Air enters our fan wheel through this front disc, which also ties the blades' front edges together. It turns at 2,680 rpm, clockwise seen from the inlet.

Measure heights from the back plate's air face and angles from one radial line, against the rotation. A fixed inlet cone, 185 mm outside, reaches a few millimetres into the disc and needs 2 mm of clearance all round. Six equally spaced blades, 2 mm thick, end at 88.4 mm height at 140 mm radius, and their edges rise inward at 10° to 110 mm radius; further in they can be cut to suit. Each has three tabs, 7 × 2 mm, to be staked over the disc: at 103.5 mm radius and 21.1°, 116.4 mm and 37.4°, 130.8 mm and 52.1°, each lying along the circular arc through all three. A blade pulls outward with 550 N, shared with the back plate. The wheel may be 315 mm across at most. Balance weights must be fixed near the rim. Yearly number: 20,000.

Air has to turn from axial to radial without breaking away, so the disc is a smooth drawn shape: a 189 mm throat, a 19 mm radius, then a cone at 10° that lies on the blades. The throat clears the cone by 2 mm all round. Its radius is kept tight so that the inner slots, at 103.5 mm, fall where the sheet is flat enough to pierce along the axis.

Aluminium 5052-H32, 1.5 mm thick, draws well and keeps the spinning mass low. The disc takes about half the pull of six blades, 1,650 N. Spread as hoop tension, that is 1,650 / 2π = 260 N over more than 100 mm² of section, under 3 MPa. The disc's own mass adds nearly 3 MPa as it spins, which makes less than 6 MPa in all; the edges of the slots see more.

The 18 slots are 7.3 × 2.3 mm, 0.3 mm larger than the tabs. The 284 mm rim turns forward in a 5 mm radius as a lip, which stiffens the edge. Balance rivets go into 4.1 mm holes at 125.5 mm radius, drilled on each fan where the balancer shows; this one has three.

The part in FreeCAD (millimetres):

```python
"""Shroud. Z points to the inlet; z = 0 is the back plate's rear face, 2 mm behind its air face."""

import FreeCAD as App
import Part
from FreeCAD import Vector
from math import cos, radians, sin, tan

SHEET, SHROUD_T = 2, 1.5  # blades and back plate, shroud
WHEEL_D = 284
SHROUD_Z, SHROUD_SLOPE = 90, 10  # air side of the shroud at the rim
LIP_R, LIP_Z = 5, 97
THROAT_D, THROAT_Z = 189, 124
THROAT_R = 19  # tight enough to pierce the inner slots along the axis
BLADES = 6
BLADE_POINTS = (93.5, 1), (118, 38), (140, 59.5)  # radius and angle on the convex face
FRONT_TABS = (36, 70, 105)
TAB_W, TAB_PLAY = 7, 0.3
RIVET_R = 125.5
RIVET_HOLE = 4.1
RIVETS_AT = (78.5, 253.5)
WEIGHT_AT = 309.5
X, Y, Z = Vector(1, 0, 0), Vector(0, 1, 0), Vector(0, 0, 1)


def polar(r, angle):
    return Vector(r * cos(radians(angle)), r * sin(radians(angle)), 0)


BLADE_ARC = Part.Arc(*[polar(*p) for p in BLADE_POINTS]).toShape()


def rounded(before, corner, after, radius):
    """The arc that rounds a corner between two neighbouring points."""
    back = (before - corner).normalize()
    ahead = (after - corner).normalize()
    half = back.getAngle(ahead) / 2
    reach = radius / tan(half)
    middle = corner + (back + ahead).normalize() * (radius / sin(half) - radius)
    return Part.Arc(corner + back * reach, middle, corner + ahead * reach)


def shroud_z(r, offset):
    """Height of the shroud's cone, offset from its air side."""
    return SHROUD_Z + (WHEEL_D / 2 - r) * tan(radians(SHROUD_SLOPE)) + offset / cos(radians(SHROUD_SLOPE))


def shroud_side(offset):
    """Section line of the shroud from throat to lip, offset from its air side."""
    throat, rim = THROAT_D / 2 + offset, WHEEL_D / 2 - offset
    top = Vector(throat, 0, THROAT_Z)
    inner = Vector(throat, 0, shroud_z(throat, offset))
    outer = Vector(rim, 0, shroud_z(rim, offset))
    lip = Vector(rim, 0, LIP_Z)
    throat_arc = rounded(top, inner, outer, THROAT_R - offset)
    lip_arc = rounded(inner, outer, lip, LIP_R - offset)
    return [Part.LineSegment(top, throat_arc.StartPoint), throat_arc,
            Part.LineSegment(throat_arc.EndPoint, lip_arc.StartPoint), lip_arc,
            Part.LineSegment(lip_arc.EndPoint, lip)]


def turn(angle):
    return App.Placement(Vector(), App.Rotation(Z, angle))


def on_shroud(angle):
    return turn(angle) * App.Placement(Vector(RIVET_R, 0, shroud_z(RIVET_R, SHROUD_T)),
                                       App.Rotation(Y, SHROUD_SLOPE))


def tab_places(tabs, blades=1):
    along = [BLADE_ARC.getParameterByLength(s) for s in tabs]
    return [turn(360 / blades * i) * App.Placement(BLADE_ARC.valueAt(u), App.Rotation(X, BLADE_ARC.tangentAt(u)))
            for i in range(blades) for u in along]


air_side, back_side = shroud_side(0), shroud_side(SHROUD_T)
lip_end = Part.LineSegment(air_side[-1].EndPoint, back_side[-1].EndPoint)
throat_end = Part.LineSegment(back_side[0].StartPoint, air_side[0].StartPoint)
outline = air_side + [lip_end] + back_side[::-1] + [throat_end]
section = Part.Face(Part.Wire([line.toShape() for line in outline]))
shroud = section.revolve(Vector(), Z, 360)

tab_l, tab_t = TAB_W + TAB_PLAY, SHEET + TAB_PLAY
slot = Part.makeBox(tab_l, tab_t, THROAT_Z, Vector(-tab_l / 2, SHEET / 2 - tab_t / 2, 0))
shroud = shroud.cut([slot.transformed(p.toMatrix()) for p in tab_places(FRONT_TABS, BLADES)])

hole = Part.makeCylinder(RIVET_HOLE / 2, 4 * SHROUD_T, Vector(0, 0, -2 * SHROUD_T))
shroud = shroud.cut([hole.transformed(on_shroud(a).toMatrix()) for a in (*RIVETS_AT, WEIGHT_AT)])

result = shroud
Part.show(result)
```
